A balance trainer's standing plate hangs on four ropes, and each rope needs an arm that reaches in from its post. Take the rope's axis as datum, with x toward the post.

- The post is an upright S235 tube, 40 mm along x and 50 mm across, from x = 123 to 163. The arm lies on its top.
- Two 5 mm gussets, 15 mm either side of the centre line, support the arm from the post to x = 81.
- The rope ends in a round socket with an M20 x 1.5 outside thread. It is turned in the arm to level the plate, and locked by a nut on top.
- A round cap, 58 mm across and centred at x = 7, covers the nut. Two M4 screws hold it from below, at x = 24, y = ±12.

The rope pulls down with 1.5 kN at worst and swings by 11 degrees. Indoor use; 40 a year.

The arm is a short cantilever that also has to hold a thread. I cut it from 10 mm S235 plate by laser and tap it, so it welds straight to the post and gussets.

Its free length is the 81 mm from the rope to the gussets' tips. At 50 mm wide, 1,500 N x 81 mm / 833 mm³ gives 146 MPa, against a yield of 235 MPa. The same 10 mm gives the socket more than six turns of M20 x 1.5, so no separate nut has to be welded on.

The width matches the post, and the outer end finishes flush with the post's far face, so the arm closes the tube. The inner end is a 58 mm disc under the cap, which leaves 12 mm of steel beyond the thread. Two 4.5 mm holes pass the cap's screws.

The part in CadQuery (millimetres):

```python
"""Arm. Its origin lies on the underside at the cap's centre, so the rope's axis is at x = -7; POST_X and ROPE_X count from the middle of the machine."""

import cadquery as cq

CLEAR = {3: 3.4, 4: 4.5, 5: 5.5, 6: 6.6, 8: 9, 10: 11}  # clearance holes, ISO 273
TUBE_W = 50
TUBE_H = 40
POST_X = 480
ROPE_X = 337
CAP_D = 58
ROPE_OFFSET = 7  # from the cap's centre to the rope, away from the post
ARM_T, ARM_END_R = 10, 4
ARM_X = ROPE_X + ROPE_OFFSET
ARM_L = POST_X + TUBE_H / 2 - ARM_X
CAP_SCREWS = [(17, -12), (17, 12)]
SOCKET_D = 20

bar = (
    cq.Workplane("XY")
    .box(ARM_L, TUBE_W, ARM_T, centered=(False, True, False))
    .edges("|Z and >X")
    .fillet(ARM_END_R)
)

arm = (
    cq.Workplane("XY")
    .circle(CAP_D / 2)
    .extrude(ARM_T)
    .union(bar)
    .faces(">Z")
    .workplane(origin=(0, 0, ARM_T))
    .pushPoints([(-ROPE_OFFSET, 0)])
    .hole(SOCKET_D)
    .pushPoints(CAP_SCREWS)
    .hole(CLEAR[4])
)

result = arm
```
